In a sprung probe holder that works under water, pairs of steel links swing on plastic blocks. This part is the pivot of one pair.

1. The block is acetal, 26 mm wide, with a reamed bore of 10.1 mm.
2. A link lies on each side of the block, held by an M5 x 16 countersunk screw. The links are 5 mm thick.
3. The links must be held fast to the pivot and swing together, 15 degrees either way, without rubbing hard on the block.
4. Side loads on the probe reach 250 N, along the pivots. With the links level, they act 77 mm below the middle between the upper and the lower pair, and 50 mm ahead of the rear pivots.
5. Seawater and silt; no grease.
6. Each holder has four, so 24 are needed a year.

The steel turns and the acetal is the bearing, so the axle is a plain pin of 10 mm with 0.1 mm of play in the bore. It is turned from 316, and its smooth face needs no bush or grease.

Its length settles how the joint works. At 26.4 mm it stands 0.2 mm out of the block on each side. The screws draw the links hard onto its ends, and pin and links become one stiff frame that still swings freely.

An M5 thread runs right through, which is simpler than two blind ones. Each screw enters by 11 mm, so their tips stay 4.4 mm apart. About 2.5 mm of wall remains round the thread. The 250 N run along the pins and tilt them in their bores: 250 N x 77 mm is 19 N m, and 250 N x 50 mm is 12.5 N m at right angles to it. Together that is 23 N m, or 11.5 N m on each of the two rear pins. The ends of a bore then bear 6 x 11,500 / (10 x 26²), about 10 MPa, and acetal yields at some 60 MPa. Chamfers of 0.3 mm keep the ends from cutting the bore.

The part in OpenSCAD (millimetres):

```openscad
// Link axle. Screwed between two links, it turns in the acetal.

$fn = 96;

LINK_AXLE_D = 10;
LINK_PLAY = 0.2;
HOLDER_W = 26;

BORE_D = 5;
CHAMFER = 0.3;

LINK_X = HOLDER_W / 2 + LINK_PLAY;

module axle() {
    r = LINK_AXLE_D / 2;
    rotate_extrude()
        polygon([
            [BORE_D / 2, -LINK_X],
            [r - CHAMFER, -LINK_X],
            [r, -LINK_X + CHAMFER],
            [r, LINK_X - CHAMFER],
            [r - CHAMFER, LINK_X],
            [BORE_D / 2, LINK_X]
        ]);
}

axle();
```
